A multirotor's arm splits in two at this piece: one stem comes from the hull, and two branches go on to a motor each. A landing leg stands below. All positions are from the point where the three centre lines meet.
- All three tubes are 6061 hexagons, 28 mm across flats, with flats up and down. Their edges are rounded: 4 mm along those two flats, 1.5 mm at the two side ridges.
- Stem: leaves at 225°, wall 4 mm, ends 9 mm from the centre.
- Branches: leave at 0° and 90°, wall 2 mm, end 19 mm from the centre. Each has a 3.4 mm hole in its lower flat, 26 mm from the centre.
- Leg: an M8 stud from straight below, reaching 8 mm in.
- Two cable bundles, each 5.8 mm thick, come through the stem, and one goes on into each branch.
- Each motor lifts with up to 79 N, 347 mm from the centre. Either may stop alone.
- Outdoor use; 160 a year.

One motor pulling alone bends its branch with 79 × 0.328 = 26 N m at the joint and twists the stem with 19 N m, so I mill the fork from solid 6061. Its sides slope like the hexagon's, so the tubes run on flush, except at the side ridges: the fork's are sharp and stand 0.2 mm proud, to be blended by hand at the seams.

The thin branches are bonded. They slip over spigots 13 mm long and 23.7 mm across flats, which leaves 0.15 mm a side for adhesive, and an M3 screw from below locks each one. The stem's joint lies 347 × cos 45° + 9 = 254 mm behind the line of the two motors. While both pull, their twists cancel, but they bend this joint with 2 × 79 × 0.254 = 40 N m; when one stops, the stem carries the other's 19 N m of twist. So it is welded; a 3 mm pilot only centres it. Fork and stem are heat-treated together afterwards, and the leg's thread is cut last.

Three 14 mm bores meet in the middle as the cable way. They lie 1.5 mm above the centre plane, which leaves 8.5 mm of metal below them. The leg's stud thus gets its full 8 mm of thread and stays out of the cables' way.

The part in CadQuery (millimetres):

```python
"""Fork."""

import math
import cadquery as cq

HEX_AF = 28
HEX_BLEND = 4
BRANCH_WALL = 2
STEM_WALL = 4
HEX_LEAN = 30                                 # of the hexagon's four slanted faces, from upright
HEX_HALF = HEX_AF / 2 / math.cos(math.radians(HEX_LEAN))
BOND_LINE, SPIGOT_L, SPIGOT_R, LEAD_IN = 0.15, 13, 1, 0.5
SPIGOT_AF, PILOT_AF = [HEX_AF - 2 * (wall + BOND_LINE) for wall in (BRANCH_WALL, STEM_WALL)]
JOINT_SCREW = 7                               # from a branch's end to its locking screw
STEM_SEAM = 9
STEM_PILOT = 3
BRANCH_SEAM = 19
FORK_BLEND, FORK_BORE, FORK_BORE_Z = 2, 14, 1.5
DRILL_POINT = 140
LEG_THREAD = 8


def drilled(diameter, depth, angle=DRILL_POINT):
    """A drilled hole from z = 0 down, with the drill's point."""
    tip = depth + diameter / 2 / math.tan(math.radians(angle / 2))
    return (
        cq.Workplane("XZ")
        .polyline([(0, 0), (0, -tip), (diameter / 2, -depth), (diameter / 2, 0)])
        .close()
        .revolve(360, (0, 0), (0, 1))
    )


def spigot(across_flats, length):
    """The hexagon that goes into an extrusion, along z from its shoulder."""
    return (
        cq.Workplane("XY")
        .polygon(6, across_flats / math.cos(math.radians(30)))
        .extrude(length)
        .edges("|Z").fillet(SPIGOT_R)
        .faces(">Z").edges().chamfer(LEAD_IN)
    )


def end_plane(angle, distance):
    """Square to an arm that leaves at this angle, with local y up."""
    c, s = math.cos(math.radians(angle)), math.sin(math.radians(angle))
    return cq.Plane(origin=(distance * c, distance * s, 0), xDir=(-s, c, 0), normal=(c, s, 0))


FORK_ENDS = ((0, BRANCH_SEAM, SPIGOT_L, SPIGOT_AF), (90, BRANCH_SEAM, SPIGOT_L, SPIGOT_AF), (225, STEM_SEAM, STEM_PILOT, PILOT_AF))      # angle, seam, the spigot's length and size


def fork_plan(inset=0, reach=60):
    """The Y at a height where its sides have leant in by inset."""
    half = HEX_HALF - inset
    side = half * math.tan(math.radians(22.5))
    foot = [end_plane(225, reach).toWorldCoords((s * half, 0)).toTuple()[:2] for s in (-1, 1)]
    points = [(reach, -half), (reach, half), (half, half), (half, reach), (-half, reach), (-half, side), *foot, (side, -half)]
    plan = cq.Wire.makePolygon([cq.Vector(x, y, 0) for x, y in points], close=True)
    return plan.fillet2D(FORK_BLEND + inset, [v for v in plan.Vertices() if math.hypot(v.X, v.Y) < reach])


inset = HEX_AF / 2 * math.tan(math.radians(HEX_LEAN))
sections = [fork_plan(i).translate(cq.Vector(0, 0, z)) for z, i in ((-HEX_AF / 2, inset), (0, 0), (HEX_AF / 2, inset))]
fork = (
    cq.Workplane(obj=cq.Solid.makeLoft(sections, True))
    .faces("|Z").edges()
    .filter(lambda edge: math.hypot(edge.Center().x, edge.Center().y) < 50)
    .fillet(HEX_BLEND)
)
for angle, seam, length, size in FORK_ENDS:
    fork = fork.cut(cq.Workplane(end_plane(angle, seam)).rect(100, 100).extrude(100))
for angle, seam, length, size in FORK_ENDS:
    fork = fork.union(spigot(size, length).val().moved(cq.Location(end_plane(angle, seam))))
for angle, seam, length, size in FORK_ENDS:      # cable ways
    place = cq.Location(end_plane(angle, seam + length)) * cq.Location(cq.Vector(0, FORK_BORE_Z, 0))
    fork = fork.cut(drilled(FORK_BORE, seam + length + 1).val().moved(place))
fork = fork.cut(cq.Workplane("XY").circle(LEG_THREAD / 2).extrude(-HEX_AF / 2))
fork = fork.cut(
    cq.Workplane("XY")
    .pushPoints([(BRANCH_SEAM + JOINT_SCREW, 0), (0, BRANCH_SEAM + JOINT_SCREW)])
    .circle(3 / 2)
    .extrude(-HEX_AF / 2)
)

result = fork
```
